Eight steel plates split the arc in each pole of a breaker, and an insulating wall on either side has to carry them. The plates are 1.2 thick at a pitch of 2.9, the lowest with its underside 18 above the panel. Each has two tabs 3 wide on this side, centred 29.5 and 37.5 from the case centre, which are staked over outside the wall. The wall stands on a support 12.3 up, under cover ribs at 41.4, between a barrier whose near face is at 26 and a baffle at 42.5. It also has to hold that barrier down, by a notch 4.2 high centred 35 up. There is 2.2 mm between the plates' edge and the case for wall and staked tabs. It meets the arc directly. 800,000 a year are needed.

Vulcanised fibre suits a wall that faces an arc: it insulates, does not melt, and gives off gas that helps to cool the arc. At 1 mm thick it leaves 1.2 mm outside for the staked tabs.

The piece is flat, so a steel-rule die cuts it. It fills the space from 12.3 to 41.3 up, which leaves 0.1 under the cover, and from 26 to 42.5 along.

Sixteen windows of 3.2 × 1.4 take the tabs with 0.2 play each way. Only 1.5 mm of fibre stays between one window and the next, finer than bent rule can cut, so the windows need punches set into the die.

A tab 4 high sticks out 2.5 mm at 35 up and passes through the barrier's notch, which saves a separate fixing.

CAD program (OpenSCAD, mm):

```openscad
// Chute cheek.

$fn = 96;

PAD = 6;
STRAP_T = 2.5;
STRAP_R = 2;
LOOP_TOP = PAD + 2 * (STRAP_T + STRAP_R);
CHUTE_U = [26, 42.5];
CHUTE_TOP = 41.3;
CHEEK_T = 1;
PLATES = 8;
PLATE_T = 1.2;
PLATE_PITCH = 2.9;
PLATE_H = 18;
TAB_U = [29.5, 37.5];
TAB_W = 3;
SUPPORT_TOP = LOOP_TOP - STRAP_T - 0.2;
BARRIER_TAB_H = 35;

module rounded_rectangle(w, h, r) {
    offset(r = r)
        square([w - 2 * r, h - 2 * r], center = true);
}

module cheek_profile() {
    difference() {
        union() {
            translate([(CHUTE_U[0] + CHUTE_U[1]) / 2, (SUPPORT_TOP + CHUTE_TOP) / 2])
                rounded_rectangle(CHUTE_U[1] - CHUTE_U[0], CHUTE_TOP - SUPPORT_TOP, 1);
            translate([CHUTE_U[0], BARRIER_TAB_H])  // holds the barrier down
                rounded_rectangle(5, 4, 0.5);
        }
        for (u = TAB_U, n = [0 : PLATES - 1])
            translate([u, PLATE_H + PLATE_T / 2 + n * PLATE_PITCH])
                square([TAB_W + 0.2, PLATE_T + 0.2], center = true);
    }
}

rotate([90, 0, 90])
    linear_extrude(height = CHEEK_T)
        cheek_profile();
```
